Design the right frame side of a tracked slope mower, 400 a year. It carries the track's 1,370 N peak pull outdoors. Datum: x outward from its outer face, y rearward, z up from the floor.

It stands on a track beam: top at z 148, x 49 to 134, y −325 to 319. The track's inner edge is at x 24 and loops round behind the beam. A gearmotor bolts on outside with four M8, at y 160 ± 72, z 290 and y 160 ± 40, z 250; its 108 mm motor passes inward at y 160, z 352. Pivot tubes of 25 mm cross at y −267 and 25, z 292. Inside meet a front channel (y −400 to −345), a 40 mm square tube (y 435, z 294) and a battery shelf (y 312 to 420, z 157). Outside, a welded brace (x 0 to 58, y −235 to 313, z 152 to 197) closes the corner of wall and foot, and two gussets on top of it (y 65 and 255, up to z 282) stiffen the wall against the track's pull. Actuator lugs (y −62) and M8 bolts (x −21; y 82, 243, 302, 400) need a top face at z 322.

One piece has to offer a top face, an upright wall and a foot on the beam, so I fold all three from one blank of 4 mm S235. It is laser cut and bent on a press brake; 400 a year won't pay for a press tool.

The top folds inward into a 36 mm rail, which gives the bolts at x −21 their seat. From the front to y 60 the rail also has a lip down to z 288, which makes it a C where both pivots and the actuator load it. The foot folds outward into a shelf that reaches x 72, so it overlaps the beam by 23 mm for welding. Behind the beam it narrows to 15 mm, leaving 9 mm to the track.

A notch 104 mm wide, open at the top, lets the motor through. Its floor at z 292 is 6 mm below the motor. The pivot holes are 25.4 mm, so the tubes slip in before welding.

CAD program (CadQuery, mm):

```python
"""Right side plate."""

from math import cos, dist, radians, sin
import cadquery as cq

CLEAR = {3: 3.4, 4: 4.5, 6: 6.6, 8: 9, 10: 11}  # clearance holes, ISO 273 medium
PLATE = 4
BAND_T = 14
LUG_H = 16
WHEEL_D = 160
AXLE_Z = WHEEL_D / 2 + BAND_T + LUG_H
BEAM_Y = -3
BEAM_UP = 38
BEAM_TOP_L = 644
DRIVE_Y = 160
DRIVE_Z = 310
GEAR_BOLTS = [(-72, -20), (-40, -60), (40, -60), (72, -20)]
FRAME_X, RAIL_W, RAIL_Z, RAIL_LOW, LIP_LOW, LIP_END = 306, 36, 322, 255, 288, 60
FRONT_Y, REAR_Y = -400, 455
SHELF_Z, SHELF_X, SHELF_Y = AXLE_Z + BEAM_UP, 378, (-321, BEAM_Y + BEAM_TOP_L / 2)
TAIL_Y, TAIL_W = 423, 15  # behind the beam the shelf runs on as a narrow flange, inboard of the track
NOTCH_W, NOTCH_Z = 104, 292
RAIL_BOLT_X = 285
PIVOT_Y, PIVOT_Z, LIFT_SPAN = -267, 292, 292
PIVOT_TUBE_D = 25
LEG_Y = (82, 243)
BOX_BOLT_Y = (302, 400)


def outline(workplane, t, *corners):
    """A sheet of thickness t through the corners (x, y); a third number rounds that corner."""
    sheet = workplane.polyline([c[:2] for c in corners]).close().extrude(t)
    for c in corners:
        if len(c) > 2:
            middle = workplane.plane.toWorldCoords((c[0], c[1], t / 2)).toTuple()
            sheet = sheet.edges(cq.selectors.NearestToPointSelector(middle)).fillet(c[2])
    return sheet


def flange(a, b, out, fold, t, leg):
    """A bend and its flat leg on the edge a-b of a sheet's inner face: the sheet runs on toward `out` and turns toward `fold`."""
    r, half = t, radians(45)
    normal = cq.Vector(*out).cross(cq.Vector(*fold))
    along = (cq.Vector(*b) - cq.Vector(*a)).dot(normal)
    return (
        cq.Workplane(cq.Plane(origin=a, xDir=out, normal=normal))
        .moveTo(0, 0)
        .threePointArc((r * sin(half), r - r * cos(half)), (r, r))
        .lineTo(r, r + leg)
        .lineTo(r + t, r + leg)
        .lineTo(r + t, r)
        .threePointArc(((r + t) * sin(half), r - (r + t) * cos(half)), (0, -t))
        .close()
        .extrude(along)
    )


def make_side_plate():
    """The +x side; x = 0 is its outer face. The top is folded into a C rail, the foot into a shelf on the track beam."""
    top, foot, under = RAIL_Z - 2 * PLATE, SHELF_Z + 2 * PLATE, RAIL_Z - PLATE
    notch = (DRIVE_Y - NOTCH_W / 2, DRIVE_Y + NOTCH_W / 2)
    lip_bend, shelf = 2 * PLATE - RAIL_W, SHELF_X - FRAME_X

    plate = outline(
        cq.Workplane("YZ"), -PLATE,
        (FRONT_Y, top), (FRONT_Y, RAIL_LOW), (-235, RAIL_LOW, 12), (-235, 215, 20), (SHELF_Y[0], 180, 10), (SHELF_Y[0], foot),
        (TAIL_Y, foot), (TAIL_Y, 225, 20), (REAR_Y, RAIL_LOW, 10), (REAR_Y, top),
        (notch[1], top), (notch[1], NOTCH_Z, 16), (notch[0], NOTCH_Z, 16), (notch[0], top),
    )
    gear_bolts = (
        cq.Workplane("YZ")
        .pushPoints([(DRIVE_Y + y, DRIVE_Z + z) for y, z in GEAR_BOLTS])
        .circle(CLEAR[8] / 2)
        .extrude(-PLATE)
    )
    plate = plate.cut(gear_bolts)

    for y0, y1 in ((FRONT_Y, notch[0]), (notch[1], REAR_Y)):
        plate = plate.union(flange((-PLATE, y0, top), (-PLATE, y1, top), (0, 0, 1), (-1, 0, 0), PLATE, RAIL_W - 2 * PLATE))
    lip_room = (
        cq.Workplane("XY")
        .box(lip_bend + RAIL_W, LIP_END + PLATE - FRONT_Y, PLATE, centered=False)
        .translate((-RAIL_W, FRONT_Y, under))
    )
    plate = plate.cut(lip_room)
    plate = plate.union(flange((lip_bend, FRONT_Y, under), (lip_bend, LIP_END, under), (-1, 0, 0), (0, 0, -1), PLATE, top - LIP_LOW))

    plate = plate.union(flange((0, SHELF_Y[0], foot), (0, TAIL_Y, foot), (0, 0, -1), (1, 0, 0), PLATE, shelf - PLATE))
    behind_beam = outline(
        cq.Workplane("XY", origin=(0, 0, SHELF_Z)), PLATE,
        (shelf, SHELF_Y[1]), (shelf, TAIL_Y), (TAIL_W, TAIL_Y), (TAIL_W, SHELF_Y[1] + 26, 40), (shelf - 20, SHELF_Y[1], 10),
    )
    plate = plate.cut(behind_beam)

    pivots = (
        cq.Workplane("YZ")
        .pushPoints([(PIVOT_Y, PIVOT_Z), (PIVOT_Y + LIFT_SPAN, PIVOT_Z)])
        .circle((PIVOT_TUBE_D + 0.4) / 2)
        .extrude(-RAIL_W)
    )
    rail_bolts = (
        cq.Workplane("XY", origin=(0, 0, under))
        .pushPoints([(RAIL_BOLT_X - FRAME_X, y) for y in (*LEG_Y, *BOX_BOLT_Y)])
        .circle(CLEAR[8] / 2)
        .extrude(PLATE)
    )
    return plate.cut(pivots).cut(rail_bolts)


result = make_side_plate()
```
